- Gives the heel of a walking robot's metal sole its grip on tables, lino and wooden floors.
- The robot turns by sliding a foot that carries little weight, so the pad must grip under load but must not stick or catch.
- Underside of the heel, in mm from its rear edge: flat for 24.5, up to the cut-outs for a servo. It is 83 wide, but the outer 2 at each side curve up into rims.
- Its rear corners are clipped, 9 along the foot and 21.5 across.
- Worst load: the whole robot, 17.4 N, on one heel.
- Left and right soles are mirror images. 2,000 pads a year, dry rooms, 10 to 35 °C.

Natural rubber grips smooth floors well, and a flat shape can be die-cut from sheet with a simple steel rule. The pad is 1 mm thick, which adds little height and keeps the foot from rocking on soft edges.

Its outline follows the heel 1.5 mm inside the rear edge and the flat width, so the rim's bend never lifts it and no rubber sticks out past the metal. That makes it 76 mm wide. It ends 22.75 mm from the heel's edge, short of the servo's cut-outs, so its back has metal to be glued to.

The area is about 1,450 mm². The full 17.4 N presses on it with only 0.012 MPa, so the rubber hardly creeps and the glue is loaded mainly in shear.

The outline is symmetric about the heel's middle, so one pad fits both feet. The pad's square edge stands 1 mm below the metal and can catch on a joint in the floor. How easily a lightly loaded foot slides on each floor, and across its joints, must be tried.

The model, in CadQuery:

```python
"""Heel pad."""

import cadquery as cq

T = 1.0
BEND_R = 1.0
SETBACK = BEND_R + T  # from the outside corner of a square bend to its flat
CORNER_R, WIDE_R = 1.0, 3.0
SERVO_H = 40.5
FACE = SERVO_H / 2
FOOT_IN, FOOT_OUT = 27.0, 56.0
HEEL = 49.0
FOOT_CLIP, FOOT_CLIP_X = 9.0, 21.5
PAD_T = 1.0
PAD_INSET = 1.5

length = HEEL - FACE - 3 * SETBACK

half = (FOOT_IN + FOOT_OUT) / 2
side = half - SETBACK - PAD_INSET
pad = (
    cq.Workplane("XY")
    .polyline(
        [
            (half - FOOT_CLIP_X, PAD_INSET),
            (side, FOOT_CLIP + PAD_INSET),
            (side, length),
            (-side, length),
            (-side, FOOT_CLIP + PAD_INSET),
            (FOOT_CLIP_X - half, PAD_INSET),
        ]
    )
    .close()
    .extrude(PAD_T)
    .edges("|Z and (not <Y)")
    .fillet(CORNER_R)
    .edges("|Z and <Y")
    .fillet(WIDE_R)
)

result = pad
```
